Power for a drone's tail rotor passes through a short upright shaft, from a pinion at the bottom to a mitre gear that meets the horizontal drive. Heights are from the horizontal drive's axis.

- Two ball bearings, 6 mm bore and 5 mm wide: 18 to 23 mm above, and 18 to 23 mm below.
- Mitre gear, 6 mm bore: 7 to 18 mm above, with an M3 set screw at 15 mm.
- Loose sleeve between this gear and the lower bearing.
- Pinion, 6.02 mm bore: 28 to 45 mm below, with an M3 set screw at 32.5 mm. Its teeth are loaded 41 mm below.
- Both set screws point the same way.
- Load: 0.46 N m and 47 N across the pinion's teeth, at 7,000 rpm.
- Gears must come off again for service.
- One per craft, 60 a year.

The bores fix the diameter at 6 mm, so what is left to settle is strength, surface and how the gears are held.

The pinion overhangs the lower bearing by 20.5 mm. Its 47 N bend the shaft there to 45 MPa (960 N mm / 21.2 mm³), and the torque adds 11 MPa in shear. That is light for 42CrMo4. The steel is hardened so that bearings and gears can be fitted repeatedly without scoring it. It is turned and given its flats while soft, then hardened and ground.

The shaft is 69 mm long: flush with the pinion below and 1 mm past the upper bearing. It stays plain, without shoulders, because the mitre gear, sleeve and bearings stack up between the housings; the pinion, below them, is held in height by its set screw. Two flats, 6 mm long and 0.5 mm deep, lie in line under the set screws. They carry the torque, and they keep the screws' burrs below the surface over which the gears slide. Both ends have 0.5 mm chamfers.

CAD program (FreeCAD, mm):

```python
"""Countershaft, upright along z; z = 0 is its lower end, 45 mm below the horizontal drive's axis."""

import FreeCAD as App
import Part
from FreeCAD import Vector

BOOM_Z = 480
SHAFT_EDGE = 0.5
SHAFT_BEARING = (6, 13, 5)
TAKE_OFF_TEETH = 21
TAIL_GEAR_Z, TAIL_GEAR_W = 436, 6
SHAFT_D, FLAT_R, FLAT_L = 6, 2.5, 6  # every set screw bears on a flat
MITRE_BACK = 18
MITRE_SCREW = 15


def flats(shaft, *heights, length=FLAT_L):
    """On the +x side of a shaft that lies along z."""
    for z in heights:
        shaft = shaft.cut(Part.makeBox(SHAFT_D - FLAT_R, 2 * SHAFT_D, length, Vector(FLAT_R, -SHAFT_D, z - length / 2)))
    return shaft


TAKE_OFF_PINION = (TAKE_OFF_TEETH, 0, TAIL_GEAR_W + 2, (16, 9), (4.5,))
COUNTER_BOTTOM, COUNTER_TOP = TAIL_GEAR_Z - 1, BOOM_Z + MITRE_BACK + SHAFT_BEARING[2] + 1
TAKE_OFF_Z = TAIL_GEAR_Z + TAIL_GEAR_W + 1
COUNTERSHAFT_FLATS = [TAKE_OFF_Z + TAKE_OFF_PINION[4][0] - COUNTER_BOTTOM, BOOM_Z + MITRE_SCREW - COUNTER_BOTTOM]


def make_countershaft():
    shaft = Part.makeCylinder(SHAFT_D / 2, COUNTER_TOP - COUNTER_BOTTOM)
    shaft = shaft.makeChamfer(SHAFT_EDGE, [e for e in shaft.Edges if isinstance(e.Curve, Part.Circle)])
    return flats(shaft, *COUNTERSHAFT_FLATS)


result = make_countershaft()
Part.show(result)
```
